Three of the four open ends of a clean-room robot's track covers need a plain closure that is welded in, 360 a year. The cover is a channel of 1.5 mm stainless sheet, open downward: from its middle line and the floor, the inside walls lie 418.5 mm to each side and the inside top at 428.5, with inner corner radii of 8 mm, and one wall stops 175 mm above the floor while the other goes down to 8. On the side of the shorter wall, the track's end member stands 20 mm inside the cover's end. The closure should lie flush with the cover's end and hide everything down to 8 mm above the floor; it carries no load but a knock from a cleaning trolley.

Welding stainless to stainless calls for the same 1.5 mm 304 sheet, laser cut and folded.

- **Lips:** both sides and the top have lips 17 mm high that lie against the inside of the cover; only under the shorter wall does the lip stand free, for 167 mm. At 17 mm they clear the end member by 3 mm. They give the weld a lap, so the face needs no seam along its edge, and they stiffen it against knocks.
- **Corners:** the lips stop 8 mm short of the cover's inside corners, where its bends begin. The face's own square corners still clear the 8 mm radius by about 1 mm.
- **Lower edge:** straight across at 8 mm above the floor, so the face also closes the end under the shorter wall.
- **Symmetry:** left and right halves are alike, so one piece fits all three ends.

CAD program (CadQuery, mm):

```python
"""Cover end. Lies on its outer face, z = 0, with the lips upward; x is counted from the cover's middle line, and y is the height above the floor."""

import math
import cadquery as cq

TRACK_WIDTH = 2600
CHANNEL = 920
COVER_TOP = 430
COVER_FOOT = 8
COVER_T = 1.5
COVER_R = 8
COVER_WIDTH = (TRACK_WIDTH - CHANNEL) / 2


def flange(a, b, height, t, r):
    """Folds a flange up from the edge a to b of a sheet that lies on the edge's left, from z = 0 to t."""
    a, b = cq.Vector(*a), cq.Vector(*b)
    along = (b - a).normalized()
    out = along.cross(cq.Vector(0, 0, 1))
    outer, s = r + t, math.sqrt(0.5)
    return (
        cq.Workplane(cq.Plane(origin=a, xDir=out, normal=along * -1))
        .moveTo(0, 0)
        .threePointArc((outer * s, outer - outer * s), (outer, outer))
        .lineTo(outer, height)
        .lineTo(r, height)
        .lineTo(r, outer)
        .threePointArc((r * s, outer - r * s), (0, t))
        .close()
        .extrude(-(b - a).Length)
    )


t, short = COVER_T, COVER_R - 2 * COVER_T
x, top = COVER_WIDTH / 2 - 3 * t, COVER_TOP - 3 * t

result = (
    cq.Workplane("XY", origin=(0, COVER_FOOT, 0))
    .box(2 * x, top - COVER_FOOT, t, centered=(True, False, False))
    .union(flange((x, COVER_FOOT), (x, top - short), 17, t, t))
    .union(flange((x - short, top), (short - x, top), 17, t, t))
    .union(flange((-x, top - short), (-x, COVER_FOOT), 17, t, t))
)
```
